At each rear corner of a site robot's cabinet, an upright joins the waist rail to the tower rail 747 mm above it. Both rails are welded steel tubes, 40 mm square. Measured from the top of the waist rail, cross tubes of the same size meet the upright's inner side at 20 and 397 mm, and a deck rail meets its front at 397 mm. A 2 mm rear panel lies against its back and takes M4 screws at 42, 342 and 707 mm. The panel comes off for service, with no access behind it. The tower top weighs about 20 kg on four uprights. The whole robot, 680 kg, is lifted by four eye bolts in its two deck rails. Forty are made a year, left and right in equal numbers.

The tower top puts about 5 kg on each upright, and lifting puts more. Even half the robot's weight, 3.3 kN, on one upright would be only 6 N/mm² in its 548 mm² of steel, so strength decides nothing; joints and threads do. I use S235 square tube, 40 × 40 × 4, sawn to 747 mm. Its faces are as wide as the rails that are welded to them. The corners have a radius of 6 mm, so only 28 mm of each face is flat, and the welds fill the gaps at the edges.

The panel's screws need threads that work from outside. A 4 mm wall holds 4 / 0.7 = 5.7 turns of M4, enough for a sheet panel, so no inserts or weld nuts are needed. The threads are tapped after welding, from a template, because welding pulls the frame by more than the panel's holes would forgive.

The drawing repeats the three threads on the opposite face. Nothing uses that second row, and a post with one row can be turned to suit either corner, so the template can leave it out.

CAD program (build123d, mm):

```python
"""Rear post."""

from build123d import *

LENGTH, HALF_WIDTH, SKIN = 1445, 430, 2
PANEL_FOOT, WAIST, DECK, TOWER_TOP = 475, 988, 1427, 1797
TOWER_X = 1098
LEG_BAY = 70
TUBE, TUBE_WALL, TUBE_R = 40, 4, 6  # frame tube
RAIL_Y = HALF_WIDTH - SKIN - TUBE / 2
SILL_Z, DECK_Z, TOWER_Z = PANEL_FOOT + SKIN + TUBE / 2, DECK - SKIN - TUBE / 2, TOWER_TOP - SKIN - TUBE / 2
FRONT_X, REAR_X, TOWER_POST_X = 50, LENGTH - SKIN - TUBE / 2, TOWER_X + SKIN + TUBE / 2
CORNER_X = (LEG_BAY + TUBE / 2, 1350)
POST_FOOT = 335
END_RAIL = 720
SHELF_RAIL_X = (480, 1020)
CROSS_RAIL = 2 * RAIL_Y - TUBE
REAR_SCREWS = (1050, 1350, 1715)
DOWN = (Align.CENTER, Align.CENTER, Align.MAX)


def drill(places, diameter, depth):
    """Holes that go down from each place."""
    with Locations(*places):
        Cylinder(diameter / 2, depth, align=DOWN, mode=Mode.SUBTRACT)


def both(size):
    return (-size, size)


def box_section(size, wall, radius):
    with BuildSketch() as sketch:
        RectangleRounded(size, size, radius)
        if radius > wall:
            RectangleRounded(size - 2 * wall, size - 2 * wall, radius - wall, mode=Mode.SUBTRACT)
        else:
            Rectangle(size - 2 * wall, size - 2 * wall, mode=Mode.SUBTRACT)
    return sketch.sketch


HALF = TUBE / 2
SPANS = {"Sill": (CORNER_X[0] + HALF, CORNER_X[1] - HALF), "Waist rail": (FRONT_X - HALF, REAR_X + HALF), "Deck rail": (FRONT_X - HALF, REAR_X - HALF),
         "Tower rail": (TOWER_POST_X - HALF, REAR_X + HALF), "Stringer": (FRONT_X + HALF, SHELF_RAIL_X[0] - HALF), "Deck bearer": (SHELF_RAIL_X[0] + HALF, TOWER_POST_X - HALF),
         "Cross rail": both(CROSS_RAIL / 2), "Floor rail": both(CROSS_RAIL / 2), "End rail": both(END_RAIL / 2),
         "Corner post": (POST_FOOT, WAIST - HALF), "Lower post": (SILL_Z + HALF, WAIST - HALF), "Front post": (WAIST + HALF, DECK_Z - HALF),
         "Upper post": (WAIST + HALF, DECK_Z - HALF), "Rear post": (WAIST + HALF, TOWER_Z - HALF), "Tower post": (DECK_Z + HALF, TOWER_Z - HALF)}
SIDES = (90, 270)


def member(name, *rows):
    """A length of frame tube along z. Each row of holes is: faces, places along the product's axis, diameter."""
    start, end = SPANS[name]
    with BuildPart() as tube:
        extrude(box_section(TUBE, TUBE_WALL, TUBE_R), end - start, dir=(0, 0, 1))
        for faces, places, diameter in rows:
            drill([Rot(0, 0, face) * Pos(HALF, 0, at - start) * Rot(0, 90, 0) for face in faces for at in places], diameter, TUBE_WALL + 1)
    return tube.part


result = member('Rear post', (SIDES, REAR_SCREWS, 4))
```
